This part forms the floor and both ends of a battery box for a multicopter. Two flat side panels of 0.8 mm mild steel, 300 x 185 mm, close it and are welded along the seams. The finished box is 150 mm wide.

Datum: the centre of the floor's underside, x along the box. The contents take 288 mm in length and stand 156 mm high, with leads looping above. Two packs of 3.6 kg each are strapped down with M5 screws at x = -139 and 73, y = -32 and 36. A contactor has M5 screws at x = 114, y = -50 and 26. These screws also go through a 5 mm plate below the box. Each end carries a latch on two M3 screws, 20 mm either side of the middle and 95 mm up. They turn into hexagon weld nuts (DIN 929) on the inside of the end.

In flight the box stands between bolts whose washers leave 328 mm. A 3 g bump may lift the packs with 212 N. We make 4 a year and have a sheet laser and a press brake.

Since the sides are welded on, the rest can be one strip bent to a U. That leaves no seam between floor and ends, where the packs pull. The sheet is 0.8 mm DC01, the same thickness as the side panels, so both edges of a seam melt alike.

The U is 300 mm long and 185 mm high, to match the panels, and 148.4 mm wide, which makes 150 mm with a panel on each side. Inside it is 298.4 mm long, so the contents keep about 10 mm. Above them 29 mm stay free for leads. At each end 14 mm remain to the washers for the latches.

The six floor holes of 5.5 mm and four end holes of 4.6 mm are cut in the flat, well away from the two bends. The end holes are sized for the weld nuts, not the screws: an M3 weld nut has a 4.5 mm collar, 1.1 mm more than a 3.4 mm screw hole, and could not sit flat on one. The bends have a 0.8 mm inside radius. The packs' 212 N is 53 N for each of four strap screws, and the plate below spreads it, so the thin floor needs no ribs. The top edges of both ends would be sharp if left as cut, and hands pass them on the way to packs and leads. They are broken by 0.2 mm on both faces before painting, which leaves 0.4 mm of flat. The edges along the seams stay square for the weld. The shell is painted after welding.

The part in build123d (millimetres):

```python
"""Box shell. Floor and both ends."""

from build123d import *

WELD_NUT_HOLE = 4.6  # takes the 4.5 collar of an M3 weld nut
M5_CLEAR = 5.5
CLEAR_T = 5
PAD_T = 3
BOX_L = 300
BOX_W = 150
BOX_H = 185
BOX_T = 0.8
BOX_EDGE = 0.2  # the top edges of both ends are broken by this
LATCH_SCREW_Y = 20
LATCH_SCREW_Z = 100
PACK_SIZE = (190, 65, 130)
PACK_X = -33
PACK_Y = (PACK_SIZE[1] + PAD_T) / 2
STRAP_Y = 2
STRAP_EYE = PACK_SIZE[0] / 2 + 11
CONTACTOR_AT = (114, -12)
CONTACTOR_FOOT = 38
CONTACTOR_SCREWS = [(CONTACTOR_AT[0], CONTACTOR_AT[1] + s * CONTACTOR_FOOT) for s in (-1, 1)]
STRAP_SCREWS = [(PACK_X + sx * STRAP_EYE, sy * PACK_Y + STRAP_Y) for sx in (-1, 1) for sy in (-1, 1)]
BOX_SCREWS = CONTACTOR_SCREWS + STRAP_SCREWS
BOTH = (-1, 1)


def channel(span, height, width, plane, edge=0):
    """Sheet bent to a U, open toward the plane's y; edge breaks its cut edges."""
    with BuildPart() as part:
        with BuildSketch(plane) as sketch:
            Rectangle(span, height, align=(Align.CENTER, Align.MIN))
            fillet(sketch.vertices().group_by(Axis.Y)[0], 2 * BOX_T)
            with Locations((0, BOX_T)):
                RectangleRounded(span - 2 * BOX_T, 2 * height, BOX_T, align=(Align.CENTER, Align.MIN), mode=Mode.SUBTRACT)
        extrude(amount=width / 2, both=True)
        if edge:
            chamfer((part.faces().filter_by(plane) + part.faces().group_by(Axis.Z)[-1]).edges(), edge)
    return part.part


bent = channel(BOX_L, BOX_H, BOX_W - 2 * BOX_T, Plane.XZ)
with BuildPart() as part:
    add(bent)
    with Locations(BOX_SCREWS):
        Hole(M5_CLEAR / 2)
    with Locations([(0, s * LATCH_SCREW_Y, LATCH_SCREW_Z - CLEAR_T) for s in BOTH]):
        Cylinder(WELD_NUT_HOLE / 2, BOX_L, rotation=(0, 90, 0), mode=Mode.SUBTRACT)
    chamfer(part.edges().filter_by(Axis.Y).group_by(Axis.Z)[-1], BOX_EDGE)

result = part.part
```
